Heating current enters the lid of a vacuum packer on two M6 brass studs through its rear wall. I need the part that keeps a stud clear of the metal, 1200 a year.

The wall is 3 mm stainless with a 10.2 mm hole. Inside, the stud's collar presses a rubber seal on the wall. Outside, an M6 nut pulls the stud tight over your part, so the part takes the clamping force. The nut measures 11.5 mm over its corners.

The lead hangs down from the stud's outer end. Levers sweep past below, in the space from 16 to 28 mm outside the wall, and the lead must hang beyond them.

The circuit runs at up to 36 V, in pulses of up to 32 A, about 14 A r.m.s. over a cycle. The wall gets damp and is wiped daily.

The part is an insulator, a spacer and a strut at once, so it is a solid plastic sleeve. Acetal insulates, takes up little water and keeps its size under the nut. It also turns cleanly from rod, which suits a simple round part.

Its length outside the wall is 36 mm, which puts the nut and lead 8 mm beyond the levers. A 6.2 mm bore fits the M6 stud closely.

A 10 mm spigot centres the sleeve in the 10.2 mm hole and lines the metal edge. It is 2.8 mm long in a 3 mm wall, so it ends 0.2 mm short of the inner face. The seal, squeezed from 2.5 to 2 mm on the wall, swells into the hole and touches the spigot, but most of the clamping force still goes through the foot. That foot is 18 mm in diameter for the first 10 mm and spreads the force on the wall. From there the sleeve tapers to 14 mm, still wider than the nut's corners.

The part in FreeCAD (millimetres):

```python
"""Feedthrough bush."""

import FreeCAD as App
import Part
from FreeCAD import Vector

LID_T = 3  # thickness of the lid's wall
FEED_BUSH_L = 36
FEED_D = 18
FEED_FOOT_L = 10
FEED_BORE = 6.2
FEED_SPIGOT_D = 10
FEED_TIP_D = 14


def turn(points):
    """A body of revolution about z through (radius, z) points."""
    outline = Part.makePolygon([Vector(r, 0, z) for r, z in points + points[:1]])
    return Part.Face(outline).revolve(Vector(0, 0, 0), Vector(0, 0, 1), 360)


bore, spigot, inner = FEED_BORE / 2, FEED_SPIGOT_D / 2, 0.2 - LID_T
result = turn([
    (bore, inner),
    (spigot, inner),
    (spigot, 0),
    (FEED_D / 2, 0),
    (FEED_D / 2, FEED_FOOT_L),
    (FEED_TIP_D / 2, FEED_BUSH_L),
    (bore, FEED_BUSH_L),
])
Part.show(result)
```
